Two of these carry a lamp's lower arm, one on each side of its middle plane. Measured along the arm from the foot pivot, the elbow pivot is at 480 mm. The inner face must lie 18.3 mm from the middle plane at the foot and 8.1 mm at the elbow, square to the M5 bolts at both. The bolts have 5 mm square necks and must not turn in these parts. At 238 mm a cross bar's spigot, 5 mm in diameter and 6 mm long, enters from the inside. A balance spring, 12 mm thick and centred 11.8 mm from the middle plane, runs from the foot to just past that bar. Expect 350 N of thrust along the arm and 17 N across it at the bar. 40,000 a year, for indoor use.

The spring's outer side lies 17.8 mm from the middle plane, so the tube has to stay straight, 0.5 mm clear of it, until the bar is passed. I put the first bend at 258 mm and the second at 460 mm. That brings the tube in by 10.2 mm at under 3 degrees, with 100 mm radii that leave the section square.

Steel tube, 10 mm square with a 1 mm wall, is ample. The bar's load bends it with about 2 Nm, or 23 MPa, and at the bar's hole the thrust adds some 48 MPa: 12 directly and 36 through the offset. Buckling would take over 4,000 N.

The end holes are broached 5.2 mm square for the bolts' necks. The bar's hole goes through the inner wall only, so the outside stays clean. Holes are made after bending, in a jig, so the pivots stay true. Turned over, the same tube serves the other side.

CAD program (OpenSCAD, mm):

```openscad
// Side tube. Two slight bends bring it in, toward -z, to the elbow.
//
// The origin is on the tube's centre line at the foot pivot, 23.3 mm from the arm's middle plane; x runs toward the elbow.

$fn = 96;

TUBE = 10; // stock section
TUBE_WALL = 1;
TUBE_CORNER = 1.5;
TUBE_END = 5;
SHEET = 1.5;
WASHER = 0.8;
FOOT_WASHER = 1;
SPACER = 9.8;
KNOB_HOLE = 5.2;
LOWER_LONG = 480;
LOWER_ANCHOR = 238;
INSIDE = TUBE / 2 + WASHER; // inner faces of the two plates at the elbow, from the middle plane
OUTSIDE = INSIDE + SHEET;
FORK = INSIDE + 0.2; // inner faces of the two plates at the foot, 0.2 mm further out
CHEEK = FORK + SHEET;
SIDE_AT_ELBOW = OUTSIDE + WASHER; // the side tubes' inner faces
SIDE_AT_FOOT = CHEEK + FOOT_WASHER + SPACER;
KINK_AT = 258;
KINK_RUN = 202;
KINK_R = 100;
KINK = SIDE_AT_FOOT - SIDE_AT_ELBOW;
BEND_STEPS = 4;
eps = 0.01;

// rounded square, as [y, z] points
function tube_section(size, corner) =
    let (core = size - 2 * corner, steps = $fn / 4)
    [for (q = [0:3], i = [0:steps])
        let (a = 90 * (q + i / steps))
        core / 2 * [[1, 1], [-1, 1], [-1, -1], [1, -1]][q] + corner * [cos(a), sin(a)]];

SIDE_SQUARES = [[0, 0], [LOWER_LONG, -KINK]]; // x and z of the holes for the bolts' necks

// each bend starts and ends this far from its corner
angle = atan2(KINK, KINK_RUN);
tangent = KINK_R * tan(angle / 2);

// centre line, as [x, z, downward slope in degrees]
function path(end) = [
    [-end, 0, 0],
    for (i = [0:BEND_STEPS])
        let (a = angle * i / BEND_STEPS)
        [KINK_AT - tangent + KINK_R * sin(a), -KINK_R * (1 - cos(a)), a],
    for (i = [BEND_STEPS:-1:0])
        let (a = angle * i / BEND_STEPS)
        [KINK_AT + KINK_RUN + tangent - KINK_R * sin(a), -KINK + KINK_R * (1 - cos(a)), a],
    [LOWER_LONG + end, -KINK, 0]
];

module sweep(section, path) {
    n = len(section);
    last = len(path) - 1;
    polyhedron(
        points = [for (s = path, p = section)
            [s[0] + p[1] * sin(s[2]), p[0], s[1] + p[1] * cos(s[2])]],
        faces = [
            [for (i = [0:n - 1]) i],
            for (s = [0:last - 1], i = [0:n - 1])
                let (j = (i + 1) % n, a = s * n, b = a + n)
                each [[a + j, a + i, b + i], [a + j, b + i, b + j]],
            [for (i = [n - 1:-1:0]) last * n + i]
        ],
        convexity = 4
    );
}

module bore() {
    sweep(tube_section(TUBE - 2 * TUBE_WALL, TUBE_CORNER - TUBE_WALL), path(TUBE_END + eps));
}

// the bar's hole goes through the inner wall only, on the -z side
module anchor_hole() {
    translate([LOWER_ANCHOR, 0, -TUBE])
        cylinder(d = KNOB_HOLE, h = TUBE);
}

difference() {
    sweep(tube_section(TUBE, TUBE_CORNER), path(TUBE_END));
    bore();
    anchor_hole();
    for (p = SIDE_SQUARES)
        translate([p[0], 0, p[1]])
            cube([KNOB_HOLE, KNOB_HOLE, 2 * TUBE], center = true);
}
```
